A robot's billet tong has a welded box housing. Its rear end has to close the box and join it to the wrist.

- Datum: the wrist axis on the joint face.
- On the wrist side is an insulating plate, 176 square. Through it come a 62.7 spigot, standing 8 proud, a 10 mm dowel 62.5 above the axis, 12 proud, and four M12 screws on a 204 circle at 45°, up to 15 proud. The screws are turned from the wrist side.
- On the box side is a 6 mm sheet trough, 296 wide outside. Its bottom is 118 below the axis, with outer corners of radius 14, and its walls end 95 above. A 3 mm heat liner lies on top of the walls. Between the walls, flush with their tops, a 6 mm roof sheet, 284 wide, reaches from this end 66 into the box.
- Load: up to 2.7 kN m of bending.
- Radiant heat and scale.
- 300 a year.

The bending has to pass from four screws into a thin trough, so I want a flat plate across the trough's whole end. It is laser-cut from 12 mm S235 and welded on.

Its outline repeats the trough's, 296 wide with 14 mm lower corners, so the weld runs along one even edge. The top stands 98 above the axis, 3 above the walls, and covers the liner's end.

The screws are turned from the wrist, so the plate itself carries the threads and nobody has to hold nuts inside the box. The rows are 144 apart, which makes 2,700 / (2 × 0.144) = 9.4 kN per screw. But the wrist turns the tong, and when the bending falls across a diagonal, one screw takes 2,700 / 0.204 = 13.2 kN. Over 12 mm of M12 thread, about 400 mm² in shear, that is 33 MPa. Tightening loads the thread more: 70 N m pulls each screw with about 35 kN, which keeps the joint shut and makes 88 MPa. Even added together they stay near 120 MPa, under the 135 at which S235 yields in shear. So 70 N m is the limit here, whatever the screws' grade would allow.

A 63 hole centres the plate on the spigot, and the dowel hole is reamed 0.03 over 10 so that the tong goes back in the same position. The plate is tumbled, then painted after welding. The joint face, the threads, the spigot's hole and the dowel's are masked, as a coat of 0.06 would close the dowel's 0.03.

The part in CadQuery (millimetres):

```python
"""Tong rear plate. The origin is on the wrist axis in the joint face; x points down, z into the box."""

import cadquery as cq

PIN_PLAY = 0.03

# ISO 9409-1-125-6-M10
TOOL_FLANGE_PCD = 125
DOWEL_D = 10

# the finished tong is screwed on from behind
ADAPTER_SPIGOT = 63
SCREW_D, SCREW_COUNT, SCREW_PCD, SCREW_START = 12, 4, 204, 45

TONG_HALF, TONG_LOW, TONG_HIGH = 148, -118, 98
TONG_PLATE, TONG_WALL, TONG_BEND = 12, 6, 8

DOWEL_AT = (-TOOL_FLANGE_PCD / 2, 0)


def end_plate():
    return (
        cq.Workplane("XY", origin=(-TONG_HIGH, 0, 0))
        .box(TONG_HIGH - TONG_LOW, 2 * TONG_HALF, TONG_PLATE, centered=(False, True, False))
        .edges("|Z and <X").fillet(4)
        .edges("|Z and >X").fillet(TONG_BEND + TONG_WALL)
    )


def tong_pattern(plate, screw, dowel, middle):
    """The holes for the screws, the dowel and the spigot, by their diameters."""
    return (
        plate.faces(">Z").workplane(origin=(0, 0, 0))
        .hole(middle)
        .polarArray(SCREW_PCD / 2, SCREW_START, 360, SCREW_COUNT).hole(screw)
        .pushPoints([DOWEL_AT]).hole(dowel)
    )


result = tong_pattern(end_plate(), SCREW_D, DOWEL_D + PIN_PLAY, ADAPTER_SPIGOT)
```
